Bottom sheet of the robot's frame. It carries the battery and ties the side walls together. Positions from the robot's middle, x rearward, y right, in mm:
- walls, 4 thick, y ±103; 30 long tenons at x ±180
- castors (±300, ±180), sweeping radius 67
- drive wheels 140 × 44 at (0, ±218), axles 42 above the floor's top, rising 12.5, sinking 8.4
- battery 300 × 190, 9.2 kg, at (62, 0), needs air; strap screws (376, ±18); the strap's tail lies on the floor and is the handle that draws the battery out, with a grip hole 30 × 44 at (340, 0) that needs finger room below
- power tray, cooled from below: screws (−370, ±82), (−160, ±82); screw ends (−356, −82), (−300, −82)
- electrical units: (157, 215), (213, 215), (95, −215), (215, −215)
- cover screws (−387, ±130), (±150, ±252)
- lugs 24 × 6, y ±130, inner faces x 390.8

All screws are M4. The covers leave 796 × 526, corner radius 113. When the robot is hoisted, its arms press (0, ±170) with 110 N each. Technicians reach in by hand. 200 a year.

One flat sheet has to locate the welded frame, clear the castors and drive wheels and hold many screws. Laser-cut 3 mm S235 does this without tooling and welds to the walls.

The outline is 794 × 524, 1 mm inside the covers. Slots 0.25 wider than the tenons locate the walls, and notches in the rear edge take the lugs.

Each castor gets a 140 mm hole, 3 mm clear of its sweep. That still leaves a web of about 8 mm at the corners. The drive wheels' windows are open to the side.

Under the battery a 225 × 110 window lets air in and leaves a border of nearly 40 mm for the pack to stand on. Another bares the tray's underside for cooling. A third, 110 × 140, gives fingers room under the strap's handle.

Strap and electrical units screw into clinch nuts in 5.4 mm holes, since 3 mm is little thread for M4. The large edges are chamfered 0.4 on both faces for the technicians' hands. Screw holes stay square, so that the clinch nuts seat.

CAD program (FreeCAD, mm):

```python
"""Floor. Outline, windows and the tenons' slots are chamfered on both sides; the screws' and clinch nuts' holes stay square."""

import math
import FreeCAD as App
import Part
from FreeCAD import Vector

LENGTH, WIDTH, CORNER = 800, 530, 115
COVER_T = 3
DRAFT = 1  # the formed covers lean by this angle
GROUND_GAP = 25
LEDGE_Z = 170
SKIRT_INSET = 1.5
LEDGE_PLAY, NUT_SEAT = 0.3, COVER_T + 0.1  # for the scatter of a formed wall
BLOCK_REACH = 11
SIDE_BLOCK_X, END_BLOCK_Y = 150, 130
DOOR_LUG_W = 24
DOOR_LUG_TOP = 70
FLOOR_T, WALL_T, PLATE_T, SLOT_PLAY = 3, 4, 6, 0.25
FLOOR_Z = GROUND_GAP + FLOOR_T
WALL_Y = 105
TENON_L = 30
FLOOR_TENON_X = 180
TRAY_SCREWS = [(x, y) for x in (-370, -160) for y in (-82, 82)]
STRAP_END = 386
CLINCH_M4 = 5.4
STRAP_SCREWS = [(STRAP_END - 10, y) for y in (-18, 18)]
WHEEL_D = 140
ARM_Y = 170
ARM_W = 40
CASTOR_X = 300
CASTOR_Y = 180
CASTOR_ROOM = 70
CONTACTOR_X, CONTACTOR_YS, DIODE_Y, BUS_Y, RESISTOR_Y, CONTACTOR_SCREWS = -328, (65, 15), -25, -60, -82, 56
FUSE_AT = (185, 215)
SAFETY_AT = (155, -215)
SAFETY_SCREWS = 120
CLEAR = {3: 3.4, 4: 4.5, 5: 5.5, 6: 6.6, 8: 9}  # clearance holes, ISO 273
EDGE_BREAK = 0.4  # on cut edges that a hand meets, where the piece is too large to tumble
LEAN = math.tan(math.radians(DRAFT))


def grid(along, across, x=0, y=0):
    """The four corners of a hole pattern."""
    return [(x + i * along / 2, y + j * across / 2) for i in (-1, 1) for j in (-1, 1)]


def on_skirt(reach, z):
    return reach / 2 - SKIRT_INSET + (LEDGE_Z - z) * LEAN


CASTOR_AT = grid(2 * CASTOR_X, 2 * CASTOR_Y)
SKIRT_BLOCKS = [App.Placement(Vector(0, 0, 0), App.Rotation(Vector(0, 0, 1), turn))
                * App.Placement(Vector(on_skirt(reach, FLOOR_Z) - COVER_T, s * along, FLOOR_Z), App.Rotation())
                for turn, reach, along in ((180, LENGTH, END_BLOCK_Y), (-90, WIDTH, SIDE_BLOCK_X), (90, WIDTH, SIDE_BLOCK_X)) for s in (-1, 1)]
DOOR_LUG_X = round(on_skirt(LENGTH, DOOR_LUG_TOP) - NUT_SEAT - LEDGE_PLAY - PLATE_T, 1)
UNIT_SCREWS = [(CONTACTOR_X + s * CONTACTOR_SCREWS / 2, y) for y in (*CONTACTOR_YS, DIODE_Y, BUS_Y, RESISTOR_Y) for s in (-1, 1)]
FLOOR_SCREWS = [(x + s * apart / 2, y) for (x, y), apart in ((FUSE_AT, CONTACTOR_SCREWS), (SAFETY_AT, SAFETY_SCREWS)) for s in (-1, 1)]


def rounded_box(length, width, height, r, corner):
    box = Part.makeBox(length, width, height, corner)
    return box.makeFillet(r, [e for e in box.Edges if e.BoundBox.ZLength > height / 2])


def outline(inset):
    length, width = LENGTH - 2 * inset, WIDTH - 2 * inset
    return rounded_box(length, width, FLOOR_T, CORNER - inset, Vector(-length / 2, -width / 2, 0))


def windows(*spans, r=8):
    """Round-cornered cut-outs, each given as x from, x to, y from, y to."""
    return [rounded_box(abs(x1 - x0), abs(y1 - y0), FLOOR_T + 2, r, Vector(min(x0, x1), min(y0, y1), -1))
            for x0, x1, y0, y1 in spans]


def slots(points, length, width):
    """Square-cornered cut-outs, each given by its middle."""
    return [Part.makeBox(length, width, FLOOR_T + 2, Vector(x - length / 2, y - width / 2, -1)) for x, y in points]


def circles(points, d):
    return [Part.makeCylinder(d / 2, FLOOR_T + 2, Vector(x, y, -1)) for x, y in points]


def floor_blank():
    cuts = circles(CASTOR_AT, 2 * CASTOR_ROOM)
    for s in (-1, 1):
        cuts += windows((-WHEEL_D / 2, WHEEL_D / 2, s * (ARM_Y + ARM_W / 2), s * WIDTH))
    cuts += windows((-361, -168, -74, 74), (250, 360, -70, 70), (-50, 175, -55, 55))  # the tray's heat sink; finger room under the strap's handle; air for the battery
    cuts += slots(grid(2 * FLOOR_TENON_X, 2 * WALL_Y - WALL_T), TENON_L + SLOT_PLAY, WALL_T + SLOT_PLAY)
    cuts += slots([(DOOR_LUG_X + PLATE_T, s * END_BLOCK_Y) for s in (-1, 1)], 2 * PLATE_T, DOOR_LUG_W + SLOT_PLAY)
    cuts += circles([*TRAY_SCREWS, *UNIT_SCREWS[-2:]], CLEAR[4])
    cuts += circles([*STRAP_SCREWS, *FLOOR_SCREWS], CLINCH_M4)
    block_screws = [p.multVec(Vector(-BLOCK_REACH, 0, 0)) for p in SKIRT_BLOCKS]
    cuts += circles([(v.x, v.y) for v in block_screws], CLEAR[5])
    return outline(COVER_T).cut(cuts).Solids[0]


floor = floor_blank()
rims = [wire for face in floor.Faces if face.BoundBox.ZLength < 0.01 for wire in face.Wires if wire.Length > TENON_L]
floor = floor.makeChamfer(EDGE_BREAK, [edge for rim in rims for edge in rim.Edges])

result = floor
Part.show(result)
```
